This piece carries the force from an air cylinder's piston to the customer's tool.

- Datum: its shoulder on the piston, z = 0; +z toward the tool.
- Piston, aluminium: a 20 mm counterbore 3 mm deep, ending at z = 0, then an M14 x 1 thread tapped to z = -19.5 and drilled to z = -21.
- Front cover: outer face at z = 49.5 with the cylinder retracted. It holds a 20 mm bronze bush and a nitrile lip seal whose free lip is 19.2 mm; both are slid on over the tool end.
- Tool: seats at z = 57.5 on an M10 screw that reaches in 15 mm. The fitter must be able to hold the rod still with a spanner while the cylinder is retracted.
- Load: 1,963 N push, 1,649 N pull, 30 mm stroke at up to 500 mm/s. Hire use, with knocks and dirt.
- Yearly need: 2,000.

A lip seal and a bush run on this surface in hire use, so it wants a hard, smooth skin. It is C45 bar, turned, ground to 19.92 mm, hard chromed up to an f8 fit and polished to Ra 0.2.

The push passes through the shoulder, 133 mm² of contact, at 15 MPa on the aluminium. The pull goes through the 17 mm M14 stud. A 12.5 mm relief lets the shoulder seat fully, and there the stress is 1,649 / 123 = 13 MPa.

The tool end tapers to 18.3 mm, smaller than the free seal lip, so the seal starts on easily; it still has to be eased over the edges of the spanner flats. The M10 hole has full thread down to 15 mm, with the tap running to 18 mm and the drill to 22 mm.

Two flats, 17 mm apart and 4 mm long, take a spanner. They end 4 mm outside the cover when the rod is in, so they never rest under the seal. The spanner must be a thin one, under 4 mm: a common 17 mm one is some 7 mm thick and would keep a tool wider than the rod off its seat.

The model, in build123d:

```python
"""Rod."""

from math import radians, tan
from build123d import *

STROKE = 30
ROD_D = 20
REAR_WALL = 6  # rear face to the floor of the bore
PISTON_L = 27
COLLAR_L = 16.5
BODY_L = REAR_WALL + PISTON_L + STROKE + COLLAR_L
EDGE = 0.4  # chamfer on mouths and rims
PILOT_L = 3  # the rod's own diameter centres the piston
ROD_Z = REAR_WALL + PISTON_L - PILOT_L
ROD_OUT = 8
ROD_L = BODY_L + ROD_OUT - ROD_Z
ROD_GROUND_D = ROD_D - 0.08  # f8 once it is chromed
ROD_LEAD = (0.8, 1.4)  # across and along
ROD_FLATS = 17  # 17 mm spanner
ROD_FLAT_L = 4
TOOL_THREAD = 10  # M10 x 1.5
TOOL_PITCH = 1.5
TOOL_THREAD_L = 15  # full thread
TOOL_TAP_L = TOOL_THREAD_L + 2 * TOOL_PITCH  # to the tap's tip
TOOL_DRILL_D = 8.5
TOOL_DRILL_L = 22
TOOL_SINK_D = 11
STUD_THREAD = 14  # M14 x 1
STUD_L = 17
STUD_EDGE = 0.8
RELIEF_D = 12.5
RELIEF_W = 2
DOWN = (Align.CENTER, Align.CENTER, Align.MAX)


def drill_point(d, angle=140):
    """Height of a drill's cone."""
    return d / 2 / tan(radians(angle / 2))


def half_section(*points):
    """Half of a round piece's section, from (diameter, height) corners."""
    with BuildSketch(Plane.XZ, mode=Mode.PRIVATE) as section:
        with BuildLine():
            Polyline([(d / 2, z) for d, z in points], close=True)
        make_face()
    return section.sketch


def groove(inner_d, outer_d, start, width):
    """Section of a square groove."""
    return half_section((inner_d, start), (outer_d, start), (outer_d, start + width), (inner_d, start + width))


def rim(part, d, z):
    """The round edge of that diameter at that height."""
    circles = part.edges().filter_by(GeomType.CIRCLE)
    return [e for e in circles if abs(2 * e.radius - d) < 1e-4 and (e.arc_center - Vector(0, 0, z)).length < 1e-4]


with BuildPart() as rod:
    outside = half_section((0, -STUD_L), (STUD_THREAD, -STUD_L), (STUD_THREAD, 0), (ROD_GROUND_D, 0), (ROD_GROUND_D, ROD_L - ROD_LEAD[1]), (ROD_GROUND_D - 2 * ROD_LEAD[0], ROD_L), (0, ROD_L))
    revolve(outside, Axis.Z)
    revolve(groove(RELIEF_D, ROD_D, -RELIEF_W, RELIEF_W), Axis.Z, mode=Mode.SUBTRACT)
    chamfer(rim(rod, STUD_THREAD, -STUD_L), STUD_EDGE)
    chamfer(rim(rod, ROD_GROUND_D, 0), EDGE)

    # tool thread and spanner flats
    with Locations((0, 0, ROD_L)):
        Cone(TOOL_THREAD / 2, TOOL_SINK_D / 2, (TOOL_SINK_D - TOOL_THREAD) / 2, align=DOWN, mode=Mode.SUBTRACT)
        Cylinder(TOOL_THREAD / 2, TOOL_TAP_L, align=DOWN, mode=Mode.SUBTRACT)
        Cylinder(TOOL_DRILL_D / 2, TOOL_DRILL_L, align=DOWN, mode=Mode.SUBTRACT)
        with PolarLocations(ROD_FLATS / 2, 2):
            Box(ROD_D, ROD_D, ROD_FLAT_L, align=(Align.MIN, Align.CENTER, Align.MAX), mode=Mode.SUBTRACT)
    with Locations((0, 0, ROD_L - TOOL_DRILL_L)):
        Cone(0, TOOL_DRILL_D / 2, drill_point(TOOL_DRILL_D), align=DOWN, mode=Mode.SUBTRACT)

result = rod.part
```
